- Job: protect walls, door frames and the hood at the front left corner of a hand-pushed floor scrubber.
- Datum: machine centreline, the crosswise line through the brush axes, and the floor.
- It follows an outline 239 mm to the side and 123 mm ahead, with a 126 mm corner radius, back to 78 mm behind the line.
- The hood's rim stands 6 mm inside that outline, from 90 to 99 mm high.
- The base's rim is 71 mm high and a splash skirt is screwed on at 68 mm. Three 10 mm bosses reach down between them at (133, 96 ahead), (196, 55 ahead) and (214, 34 behind).
- A headlight housing ends 100 mm from the centreline.
- The skirt is PP and flares toward its foot, 18 mm above the floor. There it reaches 245 mm to the side and 123 mm ahead, with a 124 mm corner radius.
- Knock: 31 kg at 1 m/s, about 15 J. Wet floors, detergent.
- Yearly need: 4,000.

A 15 J knock should be absorbed without marking a door frame or cracking, so the part is TPU. The curved section with an inward foot suits injection moulding, parted along the widest line so that neither half is undercut.

The section is 28 mm high, from 68 to 96 mm above the floor. Its lip is about 5 mm thick, thinner at its top edge, and wraps the hood's rim with half a millimetre to spare, so the hood backs it up in a knock. The outer edges are rounded at 7 and 8 mm.

With its foot at 245 mm, the skirt touches a plumb wall or door frame before the bumper does. The foot stands 6 mm further out at the side and 5 mm at the corner, and is level with the bumper ahead. The bumper keeps to its given outline, so the skirt's designer is asked to bring the foot in to 237 mm to the side and 121 mm ahead, with its 124 mm corner radius kept; it then lies 2 mm inside the bumper all round. Until that is done, the skirt takes the first knock.

A 3 mm foot fills the space between base and skirt. Its three 10.5 mm holes pass over the bosses. The screws then clamp the skirt against metal, not against soft plastic that would creep and let them loosen. The front end slopes toward the headlight housing and stops short of it, by about 1.6 mm near the top and 4.5 mm at the foot.

The part in CadQuery (millimetres):

```python
"""Bumper left."""

import math
import cadquery as cq

RIM_Z = 71
APRON = [(239, -123, 126), (239, 78, 28)]
BUMPER_X, BUMPER_ROWS = 101, [(96, 4, 0), (91.5, 0, 7), (68, 0.6, 8)]
HOOD_SCREWS = [(133, -96), (196, -55), (214, 34)]


def tan(degrees):
    return math.tan(math.radians(degrees))


def outline(z, inset=0.0):
    """The apron's rounded outline at height z, moved in by inset."""
    (x, front, r_front), (_, rear, r_rear) = APRON
    x, front, rear = x - inset, front + inset, rear - inset
    r_front, r_rear = max(r_front - inset, 0.5), max(r_rear - inset, 0.5)
    return (
        cq.Workplane("XY", origin=(0, 0, z))
        .moveTo(r_front - x, front)
        .lineTo(x - r_front, front)
        .tangentArcPoint((x, front + r_front), relative=False)
        .lineTo(x, rear - r_rear)
        .tangentArcPoint((x - r_rear, rear), relative=False)
        .lineTo(r_rear - x, rear)
        .tangentArcPoint((-x, rear - r_rear), relative=False)
        .lineTo(-x, front + r_front)
        .tangentArcPoint((r_front - x, front), relative=False)
        .close()
    )


def draft(inset, height):
    return math.degrees(math.atan2(inset, height))


def bumper_room():
    height = 100 - RIM_Z
    return (
        outline(100, 5.3)
        .extrude(-height, taper=draft(5.8 - 5.3, height))
        .faces("<Z").edges().fillet(3)
    )


def make_bumper_left():
    (top, top_inset, _), (middle, _, r_middle), (bottom, bottom_inset, r_bottom) = BUMPER_ROWS
    lower = outline(middle).extrude(bottom - middle, taper=draft(bottom_inset, middle - bottom))
    upper = outline(middle).extrude(top - middle, taper=draft(top_inset, top - middle))
    bumper = (
        lower.union(upper)
        .edges(cq.selectors.BoxSelector((-300, -300, middle - 0.1), (300, 300, middle + 0.1)))
        .fillet(r_middle)
        .faces("<Z").edges().fillet(r_bottom)
    )

    rear_gap = (
        cq.Workplane("XZ", origin=(0, 100, 0))
        .polyline([(0, 60), (196, 60), (196 + 40 * tan(1), 100), (0, 100)])
        .close()
        .extrude(80)
    )
    bumper = bumper.cut(bumper_room()).cut(outline(60, 33).extrude(20)).cut(rear_gap)

    side = (
        cq.Workplane("XZ", origin=(0, 100, 0))
        .polyline([(BUMPER_X + 5, 60), (260, 60), (260, 97), (BUMPER_X - 1, 97)])
        .close()
        .extrude(240)
        .edges("|Y").edges("<X").fillet(9)
    )
    bumper = bumper.intersect(side)

    # the chassis's bosses pass through, and take the screws' force
    bosses = cq.Workplane("XY", origin=(0, 0, 60)).pushPoints(HOOD_SCREWS).circle(10.5 / 2).extrude(12)
    return bumper.cut(bosses)


result = make_bumper_left()
```
